This is the carrying handle at the tail of a 13.5 kg robotic mower; it also seats the two rear springs of the floating shell. Datum: mower's centre line, rear axle, ground.

- **Tub:** four bosses, 8.5 mm across, with 3.1 mm pilots, end at height 126, 84.5 to each side, 67 and 81 behind the axle. They hang from a rim whose underside is at 148. A 3 mm web runs forward from each pair. The tub's rear wall is 55 behind the axle.
- **Springs:** upright at 120 to each side, 82 behind, standing at height 105; bore 12, wire 4. Each pushes sideways with up to 23 N, 71 above its seat, where the shell shifts by up to 9 mm every way.
- **Rubber boots round them:** bore 28.4, with a 3 mm high lip, 44 across.
- **Room:** up to 115 behind the axle, below 165, and within 170 of the centre line.

Allow 400 N for a jerked lift. A gloved hand must fit. Sun, rain and clippings. 10,000 a year.

One moulding can be both bar and spring seats, so I make it in UV-stabilised PP-GF30, open below. The bar is 15 mm deep and 22 mm high with 4 mm walls. It leaves 41 mm for fingers between itself and the tub's wall.

Its U section has a modulus of about 740 mm³. A 90 mm wide hand pulling 400 N between the bosses gives 200 × 62 = 12,400 N mm, or 17 MPa, which the material carries easily.

Hollow blocks at the ends reach up round the tub's bosses and are open in front for their webs. Each block bears on the bosses from below, so the first heave presses it against the tub and the screws take only the tilt. Once off the ground the mower hangs nose down, as its weight lies well ahead of the bar, and the pull runs rearward. Bent that way the section has about 750 mm³, so the bar again sees about 17 MPa. The blocks are open in front, so the four 3.9 mm screws then carry the 400 N across, besides the tilt: 100 N each, or 100 / (3.9 × 4) = 6 MPa on the wall of its hole, which holds.

The spring seats are 4 mm plates with gussets underneath. A 12.4 mm spigot grips each spring's bore, and a 29.8 mm ring stretches the boot by 5 %.

The boot sets where the block's outer wall stands. At the block's top the boot leans about 4 mm when the shell shifts 9 mm toward it. A wall 97 from the centre line would leave it 1.8 mm there, and the boot would rub on the edge. So the wall stands at 94, and both the block's pockets end at 90. That leaves the boot 4.8 mm, and still clears the bosses by 0.9 mm.

The model, in CadQuery:

```python
"""Handle. The carrying bar, with a hollow block at each end that takes the tub's bosses, and the rear mounts' seats."""

import cadquery as cq

DRAFT = 1
CLEAR = 4.4
CORNER = 2
FLANGE_UNDER = 148
TUB_WALL = 4
MOUNTS = [(150, -340), (-150, -340), (120, 82), (-120, 82)]
MOUNT_Z = 105
BOOT_R = 22
SPRING_OD = 20
SPRING_WIRE = 4
BOOT_RING_R = 14.9  # stretches the boot by 5 %
SPIGOT_R = SPRING_OD / 2 - SPRING_WIRE + 0.2  # the spring is screwed on, and presses its own groove
HANDLE_TOP, HANDLE_SEAT, HANDLE_REAR = 123, 126, 111
HANDLE_SCREWS = [(side * 84.5, y) for y in (67, 81) for side in (1, -1)]


def oblong(x0, x1, y0, y1, r):
    return (
        cq.Sketch()
        .push([((x0 + x1) / 2, (y0 + y1) / 2)])
        .rect(x1 - x0, y1 - y0)
        .reset()
        .vertices()
        .fillet(r)
    )


def level(z):
    return cq.Workplane("XY", origin=(0, 0, z))


def mount_foot(x, y, z):
    """A seat for one mount: a spigot for the spring and a ring for the boot."""
    axis = cq.Workplane("XZ", origin=(x, y, z))
    spigot = (
        axis.polyline([(3.5, 0), (SPIGOT_R, 0), (SPIGOT_R, 7), (5.2, 8), (3.6, 8)])
        .close()
        .revolve(360, (0, 0), (0, 1))
    )
    ring = (
        axis.polyline([(BOOT_RING_R - 2.2, 0), (BOOT_RING_R, 0), (BOOT_RING_R, 3), (BOOT_RING_R - 2.1, 3)])
        .close()
        .revolve(360, (0, 0), (0, 1))
    )
    return spigot, ring


def handle_bar(inset):
    rear, front = HANDLE_REAR - inset, HANDLE_REAR - 15 + inset
    half = [
        (49.5 + inset * 0.3, front),
        (93 - inset, 72 + inset * 1.7),
        (93 - inset, 88.5 - inset * 0.6),
        (53 - inset * 0.3, rear),
    ]
    points = half + [(-px, py) for px, py in half[::-1]]
    return (
        cq.Sketch()
        .polygon(points + points[:1])
        .vertices(">>Y[-2]")
        .fillet(10)
        .reset()
        .vertices(">Y")
        .fillet(22)
    )


low, (x, y) = MOUNT_Z - TUB_WALL, MOUNTS[2]

bar = (
    level(low)
    .placeSketch(handle_bar(0))
    .extrude(HANDLE_TOP - low, taper=DRAFT)
    .faces(">Z")
    .edges()
    .fillet(3.5)
)

# the end at +x: block, seat, gussets and mount
block = (
    level(low)
    .placeSketch(oblong(72, 94, 57, 91, 4))
    .extrude(FLANGE_UNDER - 0.5 - low, taper=DRAFT)  # leaves the boot room to lean
)
recess = (
    level(FLANGE_UNDER)
    .placeSketch(oblong(76, 90, 50, 87, 1.5))
    .extrude(HANDLE_SEAT - FLANGE_UNDER, taper=DRAFT)
)
seat = (
    level(low)
    .center(x, y)
    .circle(BOOT_R)
    .extrude(MOUNT_Z - low)
    .union(level(low).center((90 + x) / 2, 74).rect(x - 90, 33).extrude(MOUNT_Z - low))
)
gussets = (  # gussets under the seat
    level(low)
    .pushPoints([((89 + x) / 2, rib_y) for rib_y in (59.2, 88.8)])
    .rect(x - 89, 2.8)
    .extrude(-8, taper=DRAFT)
    .intersect(
        cq.Workplane("XZ", origin=(0, 74, 0))
        .polyline([(88, low), (88, low - 8), (100, low - 8), (x - 0.5, low)])
        .close()
        .extrude(20, both=True)
    )
)
spigot, ring = mount_foot(x, y, MOUNT_Z)
end = block.cut(recess).union(seat).union(gussets).union(spigot).union(ring)

handle = bar.union(end).union(end.mirror("YZ"))

# hollow from below
handle = handle.cut(
    level(low).placeSketch(handle_bar(TUB_WALL)).extrude(HANDLE_TOP - TUB_WALL - low, taper=DRAFT)
)
hollow = (
    level(low)
    .placeSketch(oblong(76, 90, 61, 87, 1.5))
    .extrude(HANDLE_SEAT - TUB_WALL - low, taper=DRAFT)
)
handle = handle.cut(hollow).cut(hollow.mirror("YZ"))

# inside corners where the bar's walls meet its top
roof = HANDLE_TOP - TUB_WALL
handle = handle.edges(
    cq.selectors.BoxSelector((-75, 80, roof - 0.01), (75, 115, roof + 0.01))
).fillet(CORNER)

handle = handle.cut(
    level(HANDLE_SEAT - TUB_WALL).pushPoints(HANDLE_SCREWS).circle(CLEAR / 2).extrude(TUB_WALL)
)

result = handle
```
